Each end of a porcelain insulator on a power pole needs a steel arm to carry live contact parts. One design must serve both ends. Dimensions are from the insulator's axis and from the arm's outer face.

- Porcelain: a cavity 42 mm across, from 15.6 to 63.6 mm below the outer face, with scalloped walls. Above it a slot 42 mm wide leads out forward. The porcelain reaches 39 mm from the axis.
- Contact parts: clamped on the outer face by an M10 carriage bolt with a 10 mm square neck, 72 mm from the axis.
- Upper end: two 5 mm locating pins also reach 6.8 mm below the outer face, 60 mm from the axis and 8 mm either side of the centreline.
- Lower end: a cast hinge fits over the arm with a channel 36.5 mm wide, which must stop it turning.
- Worst bending, in the plane of arm and axis: 14 N·m.
- It must neither pull out nor twist in decades outdoors.
- 40,000 a year, two per insulator.

One length of 18 mm S355 rod does the whole job: it is bent to an L and flattened at both ends, with no weld. At 40,000 a year that wastes little steel.

Flattening keeps the rod's 254 mm² of section, so an arm 7.2 mm thick comes out 35.3 mm wide. That gives the contact parts a flat seat and fits the hinge's channel with 0.6 mm a side. The weakest place is across the square bolt hole, where 14 N·m / 210 mm³ gives 67 MPa, far below yield.

The other end is flattened into a foot, also 35.3 mm wide. Set in cement, it can't turn or draw out through the narrower hole left by the round shank. About 3 mm of cement remains beside it and 4 mm below.

The 11 mm square hole stops the carriage bolt turning while its nut is tightened. The pin holes are 5.2 mm, because 85 µm of hot-dip zinc on the wall takes 0.17 mm off the diameter.

The model, in CadQuery:

```python
"""End insert. x = 0 is the insulator's axis; z = 0 is the middle of the arm's thickness, 3.6 mm under its outer face."""

import cadquery as cq

ROD_D, FLAT_T, FLAT_W, FLAT_L = 18, 7.2, 35.3, 42
ELBOW_R, TAPER_L, FOOT_L = 22, 22, 12  # a flattened foot keys the rod in its cement
BOLT_X = 72
SQUARE = 11
KEYS = [(-12, -8), (-12, 8)]
KEY_HOLE_D = 5.2


def flat_end(length):
    """A rod's end hammered flat, from z = 0 where it is round."""
    rod = cq.Sketch().rect(ROD_D + 0.1, ROD_D + 0.1).vertices().fillet(ROD_D / 2)
    flat = cq.Sketch().rect(FLAT_T, FLAT_W).vertices().fillet(0.1)
    return (
        cq.Workplane("XY")
        .placeSketch(rod, flat.moved(cq.Location(cq.Vector(0, 0, TAPER_L))))
        .loft()
        .faces(">Z")
        .wires()
        .toPending()
        .extrude(length)
    )


body = (
    cq.Workplane("XY", origin=(0, 0, -ELBOW_R))
    .circle(ROD_D / 2)
    .revolve(90, (ELBOW_R, 0, 0), (ELBOW_R, 1, 0))
    .union(
        flat_end(FLAT_L).rotate((0, 0, 0), (0, 1, 0), 90).translate((ELBOW_R, 0, 0))
    )
    .union(
        flat_end(FOOT_L).rotate((0, 0, 0), (0, 1, 0), 180).translate((0, 0, -ELBOW_R))
    )
)

holes = (
    cq.Workplane("XY", origin=(BOLT_X, 0, 0))
    .rect(SQUARE, SQUARE)
    .pushPoints(KEYS)
    .circle(KEY_HOLE_D / 2)
    .extrude(FLAT_T, both=True)
)

result = body.cut(holes)
```
